Please design the dark panel that fills the window in each flank of a toy robot's white torso. We need 120,000 a year, one shape for both sides.

Measure x from the torso's middle plane, y from the seam where its front and back halves close, and z up from the waist. The window runs 17.6 mm either side of the seam. At the seam it spans z 13.4 to 45.1, and its top and bottom edges close in by 3.5 degrees toward both ends; the corners are about 6 in radius. Each half has a groove beyond the window's end, from x 25.1 to 26.5 and z 21.7 to 37.3, with its floor at y 19.9. At the seam the torso's flank lies at x 32 from z 18 to 40, swells to about 33 at the window's top and falls to about 29 at its bottom. Away from the seam it curves in, and at mid-height it is down to about x 29.6 at the window's ends; follow it. A circuit board's edge stands at x 22.5. A child may press the panel with 15 N.

The panel has to stay put under a child's thumb without any fastener of its own, since the two torso halves close round it anyway. So it gets a tab at each end, 1.2 thick and 15 high, that stands 2.2 beyond the panel and drops into the groove. A 15 N push shears 2 x 15 x 1.2 = 36 mm², only 0.4 MPa.

It is injection moulded in dark ABS, so the colour needs no paint. At the panel's back the outline is 0.1 inside the window all round; 1 degree of draft opens that gap to about 0.2 at the face. The outline leans the same 3.5 degrees at top and bottom. Its face follows the flank but stands 0.3 proud, so that a small mismatch reads as a step and not as a sunken panel.

Solid, it would be over 8 mm thick at the top and would sink. It is hollowed from behind to a 1.5 skin with a 1.4 rim. The back stops at x 25.2, clear of the board.

CAD program (CadQuery, mm):

```python
"""Side insert."""

import math
import cadquery as cq

THIN = 1.4
RIB = 1.2
DRAFT, SHUT_OFF = 1, 3.5             # on walls; on the edges of windows, where the mould's halves shut on each other
CHEST = [(z, -a, a, *rest) for z, a, *rest in [
    (-4, 32, 26.5, 3.9, 15.3, 16), (20, 32, 26.5, 3.9, 15.3, 16), (40, 32, 26.5, 3.9, 15.3, 16), (46, 33.8, 26.5, 3.4, 15.6, 15), (52, 38.3, 26.5, 2.6, 16.2, 13),
    (57, 40, 26.2, 2.3, 16.6, 11), (65, 39.5, 24.3, 2.3, 16.8, 9), (72, 38.3, 20.8, 2.3, 16.8, 7), (77, 36, 15.5, 2.3, 15, 5), (80, 31, 11.5, 2.3, 12.5, 4), (82.7, 22, 7, 2.3, 9, 3)]]
BELLY = [(z, -a, a, *rest) for z, a, *rest in [
    (0.3, 15.5, 15, 2, 13.5, 45), (7, 23.8, 21, 2.2, 14.5, 34), (13.3, 29.2, 26.5, 2.6, 14.8, 28), (19, 32.8, 31.5, 2.8, 14.8, 26), (30, 39, 41, 2.8, 14.8, 20)]]
INSERT = (17.5, 13.5, 45, 6)         # half length, bottom, top, corner radius
INSERT_BACK, INSERT_TAB = 25.2, (22, 37)


def polar(r, angle):
    return r * math.cos(math.radians(angle)), r * math.sin(math.radians(angle))


def lean(length, angle=DRAFT):
    return abs(length) * math.tan(math.radians(angle))


def bisect(values, x):
    """How many of the rising values are not above x."""
    return sum(value <= x for value in values)


def faired(rows, count):
    """Rows at even steps, on curves that pass through the given ones and never overshoot them."""
    steps = [math.hypot(b[0] - a[0], max(abs(v - u) for u, v in zip(a[1:4], b[1:4]))) for a, b in zip(rows, rows[1:])]
    rates = [[(v - u) / h for u, v in zip(a, b)] for a, b, h in zip(rows, rows[1:], steps)]
    slopes = [rates[0], *([2 * p * q / (p + q) if p * q > 0 else 0 for p, q in zip(a, b)] for a, b in zip(rates, rates[1:])), rates[-1]]
    run, out = [sum(steps[:k]) for k in range(len(steps) + 1)], []
    for i in range(count):
        s = i * run[-1] / (count - 1)
        k = min(bisect(run, s), len(steps)) - 1
        t, h = (s - run[k]) / steps[k], steps[k]
        out.append([(1 + 2 * t) * (1 - t) ** 2 * a + t * (1 - t) ** 2 * h * p + t * t * (3 - 2 * t) * b + t * t * (t - 1) * h * q
                    for a, b, p, q in zip(rows[k], rows[k + 1], slopes[k], slopes[k + 1])])
    return out


def flat_faced(at, half, high, inset, n, flat, crease):
    """A section with a flat middle, from whose creases the flanks fall away."""
    flat = min(flat - lean(inset, crease / 2), half - 2)
    knee = high - lean(half - flat, crease)
    rim, corner, edge = cq.Vector(half, 0), cq.Vector(half - lean(knee, 1.5), knee), cq.Vector(flat, high)
    full = (2 ** (-1 / n) - 0.5) * 8 / 3
    flank = [rim, rim + (corner - rim) * full, edge + (corner - edge) * full, edge]
    return cq.Wire.assembleEdges([
        cq.Edge.makeBezier([at(p.x, p.y) for p in flank]),
        cq.Edge.makeLine(at(flat, high), at(-flat, high)),
        cq.Edge.makeBezier([at(-p.x, p.y) for p in flank[::-1]]),
        cq.Edge.makeLine(at(-half, 0), at(half, 0)),
    ])


def skin(rows, inset, count):
    """Half a sculpted body, lofted up through rows, on the +y side of its parting plane and inset under the surface.
    It reaches a little past the parting, and its two flat ends have draft."""
    fine, past = faired(rows, 200), 0.2 + 0.3 * max(inset, 0)
    levels = [r[0] for r in fine]

    def row(z):
        k = min(max(bisect(levels, z), 1), len(fine) - 1)
        t = min(max((z - levels[k - 1]) / (levels[k] - levels[k - 1]), 0), 1)
        return [a + (b - a) * t for a, b in zip(fine[k - 1], fine[k])]

    sections, low, top = [], levels[0], levels[-1]
    for level, *_ in faired(rows, count):
        share = (level - low) / (top - low)
        z = level + inset * (1 - 2 * share)
        ball = [(row(z + dz), depth) for dz, depth in (polar(inset, a) for a in range(0, 181, 6))]
        inner = min if inset >= 0 else max
        u0, u1, high = -inner(-r[1] - d for r, d in ball), inner(r[2] - d for r, d in ball), inner(r[3] - d for r, d in ball)
        tip = lean(1) * (1 - 2 * share)
        base = cq.Vector((u0 + u1) / 2, -past, z - tip * past)
        sections.append(flat_faced(lambda u, h: base + cq.Vector(u, h, tip * h), (u1 - u0) / 2, high + past, inset, *row(z)[4:]))
    return cq.Solid.makeLoft(sections)


def torso_whole(inset):
    chest, belly = skin(CHEST, inset, 34), skin(BELLY, inset, 10)
    around_belly = (
        cq.Workplane("XY", origin=(0, 0, BELLY[-2][0] + 5 - 200))
        .box(400, 400, 200, centered=(True, True, False))
        .cut(cq.Workplane(obj=belly))
    )
    front = cq.Workplane("XY").box(400, 200, 400, centered=(True, False, True))
    half = cq.Workplane(obj=chest).cut(around_belly).intersect(front)
    return half.union(half.mirror("XZ"))


def insert_outline(inset=0):
    half, bottom, top, r = INSERT
    half -= inset
    bottom += inset / math.cos(math.radians(SHUT_OFF))
    top -= inset / math.cos(math.radians(SHUT_OFF))
    taper = lean(half, SHUT_OFF)      # top and bottom lean away from the torso's seam
    return (
        cq.Sketch()
        .polygon([(-half, bottom + taper), (0, bottom), (half, bottom + taper),
                  (half, top - taper), (0, top), (-half, top - taper), (-half, bottom + taper)])
        .vertices("<X or >X")
        .fillet(r - inset)
    )


def make_side_insert():
    body = (
        cq.Workplane("YZ", origin=(INSERT_BACK, 0, 0))
        .placeSketch(insert_outline())
        .extrude(36 - INSERT_BACK, taper=DRAFT)
        .intersect(torso_whole(-0.3))
    )
    tabs = (
        cq.Workplane("YZ", origin=(INSERT_BACK, 0, sum(INSERT_TAB) / 2))
        .rect(2 * (INSERT[0] + 2.2), INSERT_TAB[1] - INSERT_TAB[0])
        .extrude(RIB)
        .edges("|X")
        .fillet(1)
    )
    hollow = (
        cq.Workplane("YZ", origin=(INSERT_BACK - 1, 0, 0))
        .placeSketch(insert_outline(THIN))
        .extrude(36 - INSERT_BACK + 1, taper=DRAFT)
        .intersect(torso_whole(RIB))
    )
    return body.union(tabs).cut(hollow)


result = make_side_insert()
```
